A motor's air shroud is bent from 1.5 mm mild steel, 420 long. Its underside is left open over a width of 120 along its whole length. This part closes that gap from below and holds the shroud to the motor.

The shroud's flat underside is 178 wide. Four spacers on the motor, tapped M5, end level with its outer face. Measured from the shroud's front edge they stand at 40 and 230, each 30 from the middle. Screws with 9.5 mm button heads come from below. They share about 6 kg of shroud and fan with a bracket at the top. The pocket round the motor ends 17 below the shroud's underside.

Cooling air must not leak out, and coolant spray is about. The shroud is coated after this part is joined to it. We build 1,500 a year.

A flat plate does it, so I laser cut 1.5 mm DC01, the shroud's own steel and thickness, which spot welds evenly. It gets its powder coat together with the shroud.

The plate is 146 wide and laps the shroud by 13 on each side of the gap. That is room for a row of spot welds, and it keeps the air in. It is as long as the shroud, 420, with corners rounded by 2.

The plate lies against the shroud's outer face, so its inside rests directly on the four spacers and the screws pull it down on solid metal. Their holes are 6.6 for M5. The extra play takes up what bending and welding shift between shroud and motor, and the 9.5 heads still cover the holes. Plate and heads together reach 4.25 below the shroud, well inside the 17 allowed.

CAD program (FreeCAD, mm):

```python
"""Shroud floor."""

import FreeCAD as App
import Part
from FreeCAD import Vector

CLEAR = {3: 3.4, 4: 4.5, 5: 5.5, 6: 6.6, 8: 9.0}
SPACER_X = 30
SPACER_ZS = (100, 290)
SHEET = 1.5
SHROUD_Z, SHROUD_L = 60, 420
FLOOR_W = 146
SPACER_HOLES = [(side * SPACER_X, z) for z in SPACER_ZS for side in (1, -1)]

floor = Part.makeBox(FLOOR_W, SHROUD_L, SHEET, Vector(-FLOOR_W / 2, 0, 0))
corners = [e for e in floor.Edges if e.BoundBox.ZLength > SHEET / 2]
floor = floor.makeFillet(2, corners)

holes = [
    Part.makeCylinder(CLEAR[6] / 2, SHEET + 2, Vector(x, z - SHROUD_Z, -1))
    for x, z in SPACER_HOLES
]

result = floor.cut(holes)
Part.show(result)
```
